A figure's shoulders hang on two equal crosspieces, one in front of its spine and one behind. That makes 40 a year. Take x from the spine's middle and z from the shoulder axis.

The spine is a 40 mm square tube, with through bolts M6 at z = -85 and -10. At each end, x = ±78, an upright plate carries a shoulder drive; its M5 screws enter the crosspiece endways at z = -92 and -58. A neck plate lies on top at z = 15, with M4 screws at x = ±30. A chest or back shell is screwed on with M4 at (±22, -92) and (±22, 0).

A 4 mm cable must reach each drive's socket from behind, passing x = 56 to 64 at z = -2. Other cables cross below z = -110.

With an arm stretched out sideways, each end takes about 10 N m in the crosspiece's plane. It is dry indoors.

Screws entering endways set the thickness: an M5 thread in a 10 mm edge has 2.5 mm of metal on either side. At the drive's end, 10 N m over two screws 34 mm apart is about 290 N each, so strength asks for no more.

I mill it from 6061 plate, then drill the edge holes in a jig. The end threads are 12 mm deep and the two in the top 9 mm.

The outline runs the full 156 mm at the bottom, where the drives are screwed on. From z = -44 it slopes in to a flat of about 73 mm at the top. The slope lets the cable over the shoulder of the plate to the drive's socket, and the remaining top still carries both neck screws. There are also two 24 mm holes at x = ±46. The plate is symmetrical and its face holes go right through, so the same piece serves front and back.

CAD program (build123d, mm):

```python
"""Frame plate. Here z counts from the floor, and the shoulder axis lies at z = 1490."""

import math
from collections import namedtuple
from build123d import *

SHOULDER_X = 192
X, Y, Z = Vector(1, 0, 0), Vector(0, 1, 0), Vector(0, 0, 1)
CUT = Mode.SUBTRACT


def corners(w, h, x=0, y=0):
    return [(x + a * w / 2, y + b * h / 2) for a, b in ((-1, -1), (1, -1), (1, 1), (-1, 1))]


def rod(d, start, way, length):
    return Solid.make_cylinder(d / 2, length, Plane(Vector(start), z_dir=way))


def holes(d, starts, way, depth):
    add([rod(d, p, way, depth) for p in starts], mode=CUT)


def outline(points, plane=Plane.XY):
    """A closed outline of lines; a corner (u, v, r) is rounded."""
    ends = []
    for before, here, after in zip(points[-1:] + points[:-1], points, points[1:] + points[:1]):
        p, r = Vector(here[:2]), here[2] if len(here) > 2 else 0
        a, b = (Vector(before[:2]) - p).normalized(), (Vector(after[:2]) - p).normalized()
        half = math.radians(a.get_angle(b)) / 2
        ends.append((p + a * (r / math.tan(half)), p + (a + b).normalized() * (r / math.sin(half) - r), p + b * (r / math.tan(half))) if r else (p, None, p))
    edges = []
    for (a, mid, b), (c, _, _) in zip(ends, ends[1:] + ends[:1]):
        edges += [Edge.make_three_point_arc(a, mid, b)] if mid is not None else []
        edges += [Edge.make_line(b, c)] if (c - b).length > 1e-6 else []
    return plane * Face(Wire(edges))


def pad(face, way, mode=Mode.ADD):
    extrude(face, amount=Vector(way).length, dir=Vector(way).normalized(), mode=mode)


def front_plane(y):
    """Sketches in x and z."""
    return Plane.XZ.offset(-y)


POST = 40
PITCH = {2: 0.4, 2.5: 0.45, 3: 0.5, 4: 0.7, 5: 0.8, 6: 1, 8: 1.25, 10: 1.5}
CLEAR = {2: 2.4, 2.5: 2.9, 3: 3.4, 4: 4.5, 5: 5.5, 6: 6.6, 8: 9, 10: 11}
LEAD_IN = 0.5
Hole = namedtuple("Hole", "kind d starts way depth")


def machine(table):
    for kind, d, starts, way, depth in table:
        if kind == "countersink":
            add([Solid.make_cone(d / 2, 0, d / 2, Plane(Vector(p), z_dir=way)) for p in starts], mode=CUT)
            continue
        holes(d, starts, way, depth)
        if kind == "blind":
            holes(d - PITCH[d], starts, way, depth + 2 * PITCH[d])
        if kind == "dowel":
            add([Solid.make_cone(d / 2, 0, 0.3 * d, Plane(Vector(p) + way * depth, z_dir=way)) for p in starts], mode=CUT)
        if kind == "socket":
            holes(d / 3, [Vector(p) + Plane(Vector(p), z_dir=way).x_dir * (d / 2) for p in starts], way, depth)
        if kind == "seat":
            add([Solid.make_cone(d / 2 + LEAD_IN, d / 2, LEAD_IN, Plane(Vector(p), z_dir=way)) for p in starts], mode=CUT)


MODULE_L, BRACKET_T, YOKE_REACH = 60, 8, 46
PITCH_FACE = SHOULDER_X - YOKE_REACH
FRAME_X, FRAME_T, FRAME_FOOT, FRAME_TOP = PITCH_FACE - MODULE_L - BRACKET_T, 10, 1385, 1505
FRAME_BOLTS, FRAME_END_BOLTS, NECK_PLATE_BOLTS = (1405, 1480), (1398, 1432), corners(60, POST + FRAME_T)
CHEST_SEATS = [(x, z) for x in (-22, 22) for z in (1398, 1490)]
FRAME_HOLES = [Hole("drill", CLEAR[6], [(0, 0, z) for z in FRAME_BOLTS], Y, FRAME_T), Hole("tap", 4, [(x, 0, z) for x, z in CHEST_SEATS], Y, FRAME_T), Hole("drill", 24, [(s * 46, 0, 1432) for s in (1, -1)], Y, FRAME_T),
               *(Hole("blind", 5, [(s * FRAME_X, FRAME_T / 2, z) for z in FRAME_END_BOLTS], -X * s, 12) for s in (1, -1)),
               Hole("blind", 4, [(x, FRAME_T / 2, FRAME_TOP) for x, _ in NECK_PLATE_BOLTS[:2]], -Z, 9)]


def frame_plate_outline():
    right = [(FRAME_X, FRAME_FOOT), (FRAME_X, 1446), (40, FRAME_TOP, 6)]
    return outline(right + [(-x, *rest) for x, *rest in right[::-1]], front_plane(0))


face = frame_plate_outline()
way = Y * FRAME_T
table = FRAME_HOLES

with BuildPart() as piece:
    pad(face, way)
    machine(table)

result = piece.part
```
